A small gearmotor stands over a crank shaft and drives it through a coupling that forgives 0.3 mm of offset. This part joins the gearmotor to an upright at one side. The origin is the shaft's axis.

- Gearhead: 22 mm across, with a 12 mm pilot 2 mm long and four M2 threads, 4 mm deep, on a 17 mm circle at 45 degrees to the axes.
- Upright: its end face covers x = -25.5 to 6.5 and y = 20.5 to 30. At y = 25.25 it has M4 threads at x = -20.5 and 2, and 3 mm dowels standing 3 mm out at x = -15.3 and -3.2.
- The coupling, 22 mm across, turns 2.5 mm below this part.
- Toward +x, swinging parts come as close as x = 13.
- Torque: 1.1 N m.
- The motor is exchanged in the field. Make 100 a year.

Alignment is the real task here, since the coupling allows only 0.3 mm. The part is a flat plate, milled from 6061-T6 and 6 mm thick. The gearhead's face and its 12 mm reamed pilot bore come from one set-up, so the motor stands square.

The face is sunk 0.8 mm, which leaves 5.2 mm of plate. M2 x 8 screws from below then reach 2.8 mm into the gearhead. Their heads are 2 mm tall and clear the coupling by 0.5 mm.

At the upright, two 3.05 mm dowel holes place the plate and two M4 screws hold it. The dowels are 12.1 mm apart, so 1.1 N m puts 91 N on each, or about 10 MPa on 3 mm of length.

The outline runs from x = -25.5 to 12.7 round the gearhead. It then slopes back to the upright's edge at x = 6.5, which keeps its upper corner away from the swinging parts.

CAD program (FreeCAD, mm):

```python
"""Motor plate."""

import FreeCAD as App
import Part
from FreeCAD import Vector
import math

CLEAR = {2: 2.4, 2.5: 2.9, 3: 3.4, 4: 4.5, 5: 5.5}
LEAD_IN = 0.3
BRIDGE_H = 41
DOWEL_D, DOWEL_L, DOWEL_SUNK, DOWEL_SLIP = 3, 8, 5, 0.05
BRACKET_T = 9.5
BRACKET_LEFT = -25.5
BRACKET_RIGHT = 6.5
BRACKET_R = 5.5
PLATE_SCREWS_X = (-20.5, 2)
PLATE_DOWELS_X = (-15.3, -3.2)
MOTOR_PLATE_T, MOTOR_PLATE_BOTTOM, MOTOR_PLATE_RIGHT, MOTOR_PLATE_SLOPE = 6, -17, 12.7, (8, 20)
GEARHEAD_D = 22
GEARHEAD_SUNK = 0.8
GEARHEAD_PILOT, GEARHEAD_PCD = (12, 2), 17


def polar(r, angle, x=0, y=0):
    return x + r * math.cos(math.radians(angle)), y + r * math.sin(math.radians(angle))


MOTOR_PLATE_TOP = BRIDGE_H / 2 + BRACKET_T
UP = Vector(0, 0, 1)
DOWN = Vector(0, 0, -1)


class Holes:
    """Like holes in one face. way points out of it, at lists the mouths, mouth is the countersink's diameter."""

    def __init__(self, kind, way, at, d, depth, through=False, mouth=0):
        self.kind = kind  # drill, ream or flat (a counterbore)
        self.way = way
        self.at = at
        self.d = d
        self.depth = depth
        self.through = through
        self.mouth = mouth

    @property
    def pilot(self):
        """Diameter and full depth of the drill that goes first."""
        if self.kind == "ream":
            return round(self.d - 0.2, 1), self.depth + 1
        return self.d, self.depth

    @property
    def countersink(self):
        return self.mouth or (self.d + 2 * LEAD_IN if self.kind == "ream" else 0)

    def places(self):
        return [App.Placement(Vector(*p), App.Rotation(UP, self.way)) for p in self.at]


def at_z(z, points):
    return [(x, y, z) for x, y in points]


def ring_of(count, r, first, x=0, y=0):
    return [polar(r, first + 360 * k / count, x, y) for k in range(count)]


GEARHEAD_POINTS = ring_of(4, GEARHEAD_PCD / 2, 45)
MOTOR_PLATE_HOLES = {
    "gearhead pilot": Holes("ream", UP, [(0, 0, MOTOR_PLATE_T)], GEARHEAD_PILOT[0], MOTOR_PLATE_T, True, GEARHEAD_PILOT[0] + 2 * (GEARHEAD_SUNK + LEAD_IN)),
    "gearhead screws": Holes("drill", UP, at_z(MOTOR_PLATE_T, GEARHEAD_POINTS), CLEAR[2], MOTOR_PLATE_T, True),
    "bracket screws": Holes("drill", UP, [(x, MOTOR_PLATE_TOP - BRACKET_T / 2, MOTOR_PLATE_T) for x in PLATE_SCREWS_X], CLEAR[4], MOTOR_PLATE_T, True),
    "gearhead face": Holes("flat", UP, [(0, 0, MOTOR_PLATE_T)], GEARHEAD_D + 1, GEARHEAD_SUNK),
    "bracket dowels": Holes("ream", DOWN, [(x, MOTOR_PLATE_TOP - BRACKET_T / 2, 0) for x in PLATE_DOWELS_X], DOWEL_D + DOWEL_SLIP, DOWEL_L - DOWEL_SUNK + 0.3),
}


def outline(*corners):
    """A polygon through the corners."""
    points = [Vector(*c) for c in corners]
    return Part.Face(Part.makePolygon(points + points[:1]))


def drill(shape, table):
    """Cuts each group of holes. Blind holes end in the drill's point."""
    for holes in table.values():
        r, sink, (pilot, deep) = holes.d / 2, holes.countersink / 2, holes.pilot
        side = [(sink, 0), (r, r - sink)] if sink else [(r, 0)]
        side.append((r, -holes.depth))
        if holes.through or holes.kind == "flat":
            side.append((0, -holes.depth))
        else:
            side += [(pilot / 2, -holes.depth), (pilot / 2, -deep)] if pilot < holes.d else []
            side.append((0, -deep - pilot / 2 / math.tan(math.radians(59))))
        profile = outline((0, 0, 0), *[(x, 0, z) for x, z in side])
        tool = profile.revolve(Vector(0, 0, 0), UP, 360)
        for place in holes.places():
            shape = shape.cut(tool.transformed(place.toMatrix()))
    return shape


def motor_plate_outline():
    low, high = MOTOR_PLATE_SLOPE
    return outline(
        (BRACKET_LEFT, MOTOR_PLATE_BOTTOM, 0),
        (MOTOR_PLATE_RIGHT, MOTOR_PLATE_BOTTOM, 0),
        (MOTOR_PLATE_RIGHT, low, 0),
        (BRACKET_RIGHT, high, 0),
        (BRACKET_RIGHT, MOTOR_PLATE_TOP, 0),
        (BRACKET_LEFT, MOTOR_PLATE_TOP, 0),
    )


part = motor_plate_outline().extrude(UP * MOTOR_PLATE_T)
corner = Vector(BRACKET_RIGHT, MOTOR_PLATE_SLOPE[1], MOTOR_PLATE_T / 2)
part = part.makeFillet(BRACKET_R, [e for e in part.Edges if e.CenterOfMass.distanceToPoint(corner) < 0.01])
part = drill(part, MOTOR_PLATE_HOLES)

result = part
Part.show(result)
```
